- Job: carry the load of a warehouse robot's two fore-and-aft ribs out to its two wheel-bogie pivots.
- Datum: the robot's middle plane and the top of its 5 mm steel base plate.
- Ribs: 10 mm thick, from 108 to 118 mm each side of the middle. Ahead of the beam they are 96 high; they run on behind it at 50 high.
- Pivots: 327 out and 66 up. Each sits between two 10 mm steel lugs, which start 286 and 358 out. The lugs' undersides are 35.2 up and also rest on a 35 mm square tube behind the beam.
- The bogie arm between the lugs comes down to 39 up.
- Load: up to 8.1 kN upward at each pivot, if the robot tips back.
- Two cable mounts with M4 screws sit on top, 50 each side of the middle.
- Dry indoor use; 1,500 a year.

The beam has to pass two ribs and still reach both pivots, so it is one flat plate of 10 mm S355, laser-cut and welded in. Two slots, 10.4 wide and 50.2 high, straddle the ribs' low tails.

It is 90 high in the middle. At the rib's outer face the moment is 8.1 kN × 209 mm = 1.69 kN m. On 10 × 90² / 6 = 13,500 mm³ that is 125 MPa. Over each slot, the 39.8 mm strip works with the base plate as a pair of flanges 72.6 mm apart: 23.3 kN, or 59 MPa.

From 168 mm out the top slopes down as the moment falls, and the shoulder butts on the inner lug. The ends drop to 35.2 high, level with the tube, so that they run under lugs and bogie arm. The cable mounts get blind M4 threads in the top edge.

The model, in CadQuery:

```python
"""Cross beam. It straddles the ribs' tails, butts on the inner pivot lugs, and runs on under the lugs and the bogie arms (rockers).

Drawn flat: x runs across from the robot's middle, y is up and z is the thickness. y = 0 is the ground, 30 below the top of the base plate."""

import cadquery as cq

FLOOR = 25  # the underside of the base plate and the covers
BASE_T = 5
BASE_TOP = FLOOR + BASE_T
RIB_Y = 108
RIB_T = 10
RIB_TAIL = 80
RIB_LOW = 120
RIB_OUT = RIB_Y + RIB_T
BEAM_SHOULDER = 82
SLOT_PLAY = 0.2
TUBE = 35
BEAM_SILL = BASE_TOP + TUBE + SLOT_PLAY
ROCKER_Y = 298
SLEEVE_L = 58
BUSH_FLANGE = 1.5
LUG_T = 10
LUG_PLAY = 0.5
PIVOT_SPAN = SLEEVE_L + 2 * (BUSH_FLANGE + LUG_PLAY + LUG_T)
PIVOT_INNER = ROCKER_Y - BUSH_FLANGE - LUG_PLAY - LUG_T
BEAM_END = PIVOT_INNER + PIVOT_SPAN + 6
GUARD_THREAD = 8
BEAM_TIE_Y = 50
PITCH = {3: 0.5, 4: 0.7, 5: 0.8, 6: 1, 8: 1.25, 10: 1.5, 12: 1.75}
SIDES = (1, -1)  # left, right


def tapped_ends(body, thread, depth, points, plane):
    """Blind tapped holes under the plane, with the drill's run-on."""
    pitch = PITCH[thread]
    drill = round(thread - pitch + 0.01, 1)
    seat = cq.Workplane(plane)
    threads = seat.pushPoints(points).circle(thread / 2).extrude(-depth)
    drills = seat.pushPoints(points).circle(drill / 2).extrude(-depth - 3 * pitch)
    return body.cut(threads).cut(drills)


half = [(BEAM_END, BASE_TOP), (BEAM_END, BEAM_SILL), (PIVOT_INNER, BEAM_SILL), (PIVOT_INNER, BEAM_SHOULDER), (RIB_OUT + 50, RIB_LOW)]
beam = (
    cq.Workplane("XY")
    .polyline(half + [(-y, z) for y, z in reversed(half)])
    .close()
    .extrude(RIB_T)
    .edges("|Z")
    .filter(lambda e: e.Center().y > (BEAM_SILL + BEAM_SHOULDER) / 2)
    .fillet(5)
)

slots = (
    cq.Workplane("XY")
    .pushPoints([(i * (RIB_Y + RIB_T / 2), 0) for i in SIDES])
    .rect(RIB_T + 2 * SLOT_PLAY, 2 * (RIB_TAIL + SLOT_PLAY))
    .extrude(RIB_T)
)
beam = beam.cut(slots)

beam_tie_seat = cq.Plane(origin=(0, RIB_LOW, RIB_T / 2), xDir=(1, 0, 0), normal=(0, 1, 0))
beam = tapped_ends(beam, 4, GUARD_THREAD, [(i * BEAM_TIE_Y, 0) for i in SIDES], beam_tie_seat)

result = beam
```
